A mower's drive wheel has an open recess with its fixing bolt in the middle. This part closes the recess, gives the wheel its look and brand colour, and must pull off by hand to reach the bolt. 40,000 a year; sun, rain, wet grass, 34 rpm.

Measured from the wheel's inner face, along its axis:
- Recess: 146.4 mm across, floor at 19, wheel's outer face at 31.
- Floor: 3 mm thick, with five slots 3.4 mm (radial) × 9.6 mm, centred on radius 53.15, at 36° and every 72° on.
- Hub boss: 24.5 mm across, up to 25.
- Washer 18 mm across; bolt head up to 30.6.
- Stay below 50.

It must clip into five slots and come off again, so I mould it in one piece with its own hooks. ASA keeps the brand colour in the sun.

The hooks are 9 mm wide and 1.6 mm thick, with about 8 mm free to bend. A 0.6 mm barb catches under the recess floor. Springing past it strains the root by 1.5 × 1.6 × 0.55 / 8², about 2%, which ASA stands for the occasional removal. The barb slopes both ways, so a firm pull frees it.

Five spokes lie between the hooks. The windows between spokes let the mould's cavity reach through and form the barbs, so the tool needs no slides. The rim is 146 mm across, 0.2 mm clear all round. The middle rises to 37.5 mm and is hollow to about 35, which clears the bolt head. The walls are about 2 mm, but only 1.4 under the flutes on the spokes and 1.1 under the ring groove in the middle.

CAD program (FreeCAD, mm):

```python
"""Wheel cover."""

import math

import FreeCAD as App
import Part
from FreeCAD import Vector

WALL = 3
CAP_R = 73
SPOKES = 5
WEB_Z = 16
CAP_WINDOW, CAP_RING_Z = (27, 52), 24
SPOKE_W, SPOKE_END, SPOKE_Z, CAP_HUB_R, CAP_Z = 22, 68, 33.2, 22, 37.5
HOOK_W, HOOK_T, BARB = 9, 1.6, 0.6


def outline(points, z, grow=0.0):
    """A convex polygon, counterclockwise, grown all round. The third number of a point is that corner's own radius."""
    corners = [Vector(x, y, z) for x, y, r in points]
    ends = []
    for k, corner in enumerate(corners):
        come = (corner - corners[k - 1]).normalize()
        go = (corners[(k + 1) % len(corners)] - corner).normalize()
        out = Vector(come.y + go.y, -come.x - go.x, 0) * (1 / (1 + come.dot(go)))
        corner, r = corner + out * grow, points[k][2]
        if not r:
            ends.append([corner])
            continue
        r += grow
        half = math.acos(come.dot(go)) / 2
        inward = (go - come).normalize()
        ends.append([
            corner - come * (r * math.tan(half)),
            corner + inward * (r * (1 / math.cos(half) - 1)),
            corner + go * (r * math.tan(half)),
        ])
    edges = []
    for here, there in zip(ends, ends[1:] + ends[:1]):
        if len(here) == 3:
            edges.append(Part.Arc(*here).toShape())
        edges.append(Part.LineSegment(here[-1], there[0]).toShape())
    return Part.Wire(edges)


def drafted(points, wide, narrow, draft, grow=0.0):
    """An outline drawn from the level where it is widest to the other, with draft."""
    shrink = abs(narrow - wide) * math.tan(math.radians(draft))
    return Part.makeLoft([outline(points, wide, grow), outline(points, narrow, grow - shrink)], True, True)


def section(points, y=0.0):
    """A face from points (x, z)."""
    corners = [Vector(x, y, z) for x, z in points]
    return Part.Face(Part.makePolygon(corners + corners[:1]))


def turned(points):
    """Half a section (r, z), revolved about z."""
    return section(points).revolve(Vector(0, 0, 0), Vector(0, 0, 1), 360)


def around(shape, count, start=0):
    return [shape.rotated(Vector(0, 0, 0), Vector(0, 0, 1), start + 360 * k / count) for k in range(count)]


HOOKS = [180 / SPOKES + 360 / SPOKES * k for k in range(SPOKES)]


def cap_body(inset):
    """The wheel cover's dished ring, its spokes and its hub, or the hollow behind them."""
    low, under = WEB_Z + WALL - bool(inset), CAP_RING_Z - bool(inset)
    inner, outer = CAP_WINDOW
    ring = turned([
        (outer + inset, under),
        (outer + 0.15 + inset, 27 - inset),
        (CAP_R - 3, 32 - inset),
        (CAP_R - 0.3 - inset, 32 - inset),
        (CAP_R - inset, low),
        (CAP_R - 4, low),
        (CAP_R - 4, under),
    ])
    plan = [(10, SPOKE_W / 2, 0), (10, -SPOKE_W / 2, 0), (SPOKE_END, -SPOKE_W / 2 + 1, 9), (SPOKE_END, SPOKE_W / 2 - 1, 9)]
    spoke = drafted(plan, low, SPOKE_Z - inset, 6, 1.3 - inset)
    spoke = spoke.cut(turned([(outer - 0.1, 0), (outer, under), (CAP_R, under), (CAP_R, 0)]))
    hub = turned([
        (0, low),
        (inner - inset, low),
        (inner - 0.3 - inset, 29.5 - inset),
        (CAP_HUB_R + 0.5 - inset, 31 - inset),
        (CAP_HUB_R - inset, CAP_Z - 1.5 - inset * 0.8),
        (CAP_HUB_R - 4 - inset / 2, CAP_Z - inset),
        (0, CAP_Z - inset),
    ])
    return ring.multiFuse([hub] + around(spoke, SPOKES)).removeSplitter()


def cap_hook():
    """Its barb has a ramp each way, so that the cover can be pulled off to reach the wheel's bolt."""
    r, crest = CAP_WINDOW[1], WEB_Z - BARB
    profile = section([
        (r - 0.4, 25.5),
        (r - 0.5, WEB_Z),
        (r - 0.5 - BARB, crest),
        (r - 0.5 - BARB, crest - 0.4),
        (r, crest - 2.4),
        (r - 0.6 + HOOK_T, crest - 2.4),
        (r - 0.4 + HOOK_T, 25.5),
    ], -HOOK_W / 2)
    return profile.extrude(Vector(0, HOOK_W, 0))


def make_wheel_cover():
    flute = drafted(
        [(CAP_HUB_R + 3, 9, 2), (CAP_HUB_R + 3, -9, 2), (SPOKE_END - 1.5, -8.2, 7.5), (SPOKE_END - 1.5, 8.2, 7.5)],
        SPOKE_Z + 0.3, SPOKE_Z - 0.7, 45)
    groove = turned([(11, CAP_Z + 1), (12.2, CAP_Z - 1), (14.8, CAP_Z - 1), (15.5, CAP_Z + 1)])
    cap = cap_body(0).cut(cap_body(2.1))
    cap = cap.multiFuse(around(cap_hook(), SPOKES, HOOKS[0])).removeSplitter()
    for tool in around(flute, SPOKES) + [groove]:
        cap = cap.cut(tool)
    return cap.removeSplitter()


result = make_wheel_cover()
Part.show(result)
```
